Inside a robot arm, ten lines twist by up to 170° each way between two clamps. This part sits in each clamp and holds every line separately, so that no movement reaches the plugs beyond. With two per arm, 4,000 are needed a year.

The clamp is a steel saddle screwed down on a flat seat. Inside it is 31 mm wide and 14 mm high, with 1.5 mm corners, and it is 10 mm long along the lines. The lines lie at a 5.4 mm pitch about the saddle's middle. From left to right their diameters are 5, 5, 4, 4 and 2 mm in the row nearer the seat, and 5, 4, 4, 4 and 3 mm in the other. The rows are 5.4 mm apart.

The lines arrive with their plugs on, so they can't be threaded through. The jackets must not be cut or crushed. Expect traces of gear grease.

Lines of four different sizes have to be gripped by one saddle, so the part must be soft enough to even out the pressure. I press it from nitrile rubber of 60 Shore A, which stands the grease.

It is a block 31 mm wide, 10 mm long and 15 mm high. The saddle is 14 mm high inside and so squeezes it by 1 mm when screwed down. Each line has its own hole, 0.5 mm under its diameter, and is held lightly even before that.

Since the plugs are already on, a 0.8 mm slit runs from each hole to the nearer face, top or bottom, and the line is pushed in sideways. Once clamped, the seat and the saddle cover the slits. Between two neighbouring 4.5 mm holes 0.9 mm of rubber is left, enough to keep the jackets apart. The corners match the saddle's 1.5 mm radius.

The part in FreeCAD (millimetres):

```python
"""Shoulder clamp insert."""

import FreeCAD as App
import Part
from FreeCAD import Vector

THIN = 1.52
LANE = 5.4
INNER = -1
OUTER = 1
LINES_2 = {"J2 motor": (5, OUTER, -2), "link": (5, OUTER, -1), "user": (4, OUTER, 0), "air": (4, OUTER, 1), "earth": (2, OUTER, 2),
           "J3 motor": (5, INNER, -2), "J5 motor": (4, INNER, -1), "J6 motor": (4, INNER, 0), "J4 motor": (4, INNER, 1), "J1": (3, INNER, 2)}
INSERT, INSERT_GRIP, INSERT_SLIT = (31, 15, 10), 0.5, 0.8  # rubber block of a cable clamp; each hole is that much under its line, and slit to let it in
lines = LINES_2

w, h, length = INSERT
block = Part.makeBox(w, h, length, Vector(-w / 2, -h / 2, -length / 2))
block = block.makeFillet(THIN, [e for e in block.Edges if e.BoundBox.ZLength > length / 2])

cuts = []
for d, row, k in lines.values():
    centre = Vector(k * LANE, -row * LANE / 2, -length / 2)
    hole = Part.makeCylinder((d - INSERT_GRIP) / 2, length, centre)
    hole.rotate(centre, Vector(0, 0, 1), -row * 90)  # seam towards the slit
    slit = Part.makeBox(INSERT_SLIT, h - LANE, length,
                        Vector(k * LANE - INSERT_SLIT / 2, -row * h / 2 - (h - LANE) / 2, -length / 2))
    cuts += [hole, slit]

result = block.cut(cuts)
Part.show(result)
```
